In a spring-applied brake this plate is pushed on to a friction disc by six springs, and pulled off by a pot magnet over a gap of 0.15 mm. One per motor, 2,000 a year.

About the shaft's axis, the magnet has an inner pole from 17 to 29 mm diameter and an outer pole from 44 to 58 mm. The flux between them is 0.54 mWb. The springs, 5 mm across and 31 N each, press on a 51 mm circle at 0°, 60° and so on. The friction ring on the other side is 36 to 45 mm. Three fixed spacers of 5.1 mm diameter stand on the 51 mm circle at 90°, 210° and 330°; they must guide the plate and stop it turning against 1.7 N m. They are cut to length to suit your thickness. The bore round it is 62 mm. The gap must hold within 0.04 mm.

The plate has to carry flux from one pole to the other, so it is mild steel. The narrowest path is at the inner pole's edge: at 3.8 mm thickness, 0.54e-3 / (π × 0.029 × 0.0038) = 1.56 T. That is about as far as this steel should be driven, so a thinner plate would cost pull.

Outside and bore match the poles, 58 and 17 mm. Three notches 5.4 mm wide, open at the rim and rounded at the bottom, take the spacers with 0.3 mm of play. Each spacer takes 1.7 / (3 × 0.0255) = 22 N.

Outline and notches are laser cut. Both faces are then ground, because the plate's thickness and flatness go straight into the 0.15 mm gap. It stays unplated, so no coating alters that size.

The part in CadQuery (millimetres):

```python
"""Brake armature."""

import cadquery as cq

BRAKE_D = 58
BRAKE_BORE = 17
BRAKE_CIRCLE = 51
ARMATURE_T = 3.8
SPACER_NOTCH = 5.4
SPACER_ANGLE = 90

armature = (
    cq.Workplane("XY")
    .circle(BRAKE_D / 2)
    .circle(BRAKE_BORE / 2)
    .extrude(ARMATURE_T)
    .polarArray(BRAKE_CIRCLE / 2 + SPACER_NOTCH / 2, SPACER_ANGLE, 360, 3)  # the spacers guide it and take its torque
    .slot2D(2 * SPACER_NOTCH, SPACER_NOTCH)
    .cutBlind(ARMATURE_T)
)

result = armature
```
